Under a sweeper's deck, two 8 mm hanger plates, 35 mm apart, hold the pivot pin of a brush arm 140 mm below the deck's underside. When the brush rubs along a kerb, 1,500 N pushes sideways 310 mm ahead of the pin and twists the pair about the vertical; a 6 mm brace closes them behind, its middle 25 mm behind the pin, and the part wanted here closes them in front, its middle 25 mm ahead of the pin. The arm's end, 20 mm in radius about the pin, must stay free to lift 15° from a slope of 40° below level; the place is wet and gritty, and 400 are needed a year.

Two separate plates are weak in twist, while a closed box is stiff, so this part is simply the missing front wall of the box.

The twist is 1,500 N × 0.31 m = 465 N m. The box measures 43 × 50 mm between the middles of its walls. The shear flow is 465,000 / (2 × 43 × 50) = 108 N/mm, which in 4 mm of steel makes 27 MPa. S235 is ample, and 4 mm welds well to the 8 mm hangers.

The plate is a plain laser-cut rectangle, 35 mm wide to fill the gap and 112 mm high. It starts at the deck and stops 28 mm above the pin's axis. That leaves at least 15 mm to the arm, also with the arm lifted. It has no holes and no bends.

The model, in CadQuery:

```python
"""Hanger web. Boxes a pair of hangers in from the front.

z is up from the road: the deck's underside is at 430, the pin's axis at 290. y runs rearward from the web's front face.
"""

import cadquery as cq

SILL = 430  # underside of the deck
KING_BLOCK = 35
EAR_T = 4
HANGER_WEB = (748, 318)

web = (
    cq.Workplane("XY", origin=(0, 0, HANGER_WEB[1]))
    .box(KING_BLOCK, EAR_T, SILL - HANGER_WEB[1], centered=(True, False, False))
)

result = web
```
